- Carries a robot's head on its neck motor, which turns with the head, ±70°.
- Datum: the motor's mounting face, on its axis. The motor stands upward, 74 mm across and 54 mm tall.
- The face has a 50 mm pilot and four M4 threads on a 62 mm circle, pointing down. Screw heads are 2.2 mm high.
- The torso's roof lies 6 mm below the face. Nothing may rub on it.
- The head's floor rests at 76 mm height, with two 3.4 mm holes 25 mm behind the axis and 20 mm to each side.
- A 5 mm lead reaches the motor from behind, at about 46 mm height.
- Worst load: someone pushes the head from the front with 50 N, at 166 mm height.
- Ten a year. The head above it is dark, and it should match.

Motor below, head above, lead from behind: a C of folded sheet reaches round the motor and leaves its front open for fitting. It is 5052, laser-cut, bent twice and powder-coated.

The gauge is caught from both sides. Under the motor there are 6 mm for sheet and screw heads; 3 mm leaves 0.8 mm free, and 4 mm would rub. In the upright, a window of 24 × 42 mm lets the lead through and leaves 50 mm of width. There the push makes 50 × 142 / (50 × 3² / 6) = 95 MPa. With 2 mm it would be 213 MPa, and the neck would stay bent.

The upright stands 10 mm behind the motor, and the top flange 19 mm above it, so the motor can be lifted in from the front. The base ends in a half-round of the motor's own 74 mm. The head's floor is screwed to two M3 threads in the top flange.

The part in CadQuery (millimetres):

```python
"""Neck bracket."""

import cadquery as cq

CLEAR = {3: 3.4, 4: 4.5, 5: 5.5, 6: 6.6, 8: 9.0}
CUT_PLAY = 0.3

# Small joint module
SMALL_D = 74
SMALL_PILOT = 50
SMALL_MOUNT = (62, 4, 4)  # circle, count and thread of the mounting screws

WALL = 3
HEAD_FLOOR = 76
NECK_BACK = 50
NECK_SCREWS = [(25, -20), (25, 20)]


def mount_holes():
    """Pilot bore and screw holes for a module's case."""
    circle, count, thread = SMALL_MOUNT
    pilot = cq.Workplane("XY").circle((SMALL_PILOT + CUT_PLAY) / 2).extrude(-WALL)
    screws = (
        cq.Workplane("XY")
        .polarArray(circle / 2, 180 / count, 360, count)
        .circle(CLEAR[thread] / 2)
        .extrude(-WALL)
    )
    return pilot.union(screws)


top = HEAD_FLOOR
inside = NECK_BACK - WALL

# the folded sheet, bent at inside radius WALL
bracket = (
    cq.Workplane("XZ")
    .polyline([
        (0, -WALL), (NECK_BACK, -WALL), (NECK_BACK, top), (14, top),
        (14, top - WALL), (inside, top - WALL), (inside, 0), (0, 0),
    ])
    .close()
    .extrude(SMALL_D / 2, both=True)
    .edges(cq.selectors.BoxSelector((inside - 1, -1, -1), (inside + 1, 1, top - WALL + 1)))
    .fillet(WALL)
    .edges("|Y and >X")
    .fillet(2 * WALL)
)

bracket = bracket.union(cq.Workplane("XY").circle(SMALL_D / 2).extrude(-WALL))
bracket = bracket.cut(mount_holes())

window = (
    cq.Workplane("YZ", origin=(NECK_BACK, 0, (18 + top - 16) / 2))
    .rect(24, top - 16 - 18)
    .extrude(-WALL)
    .edges("|X")
    .fillet(6)
)
bracket = bracket.cut(window)

neck_holes = (
    cq.Workplane("XY", origin=(0, 0, top))
    .pushPoints(NECK_SCREWS)
    .circle(3 / 2)
    .extrude(-WALL)
)
bracket = bracket.cut(neck_holes)

result = bracket
```
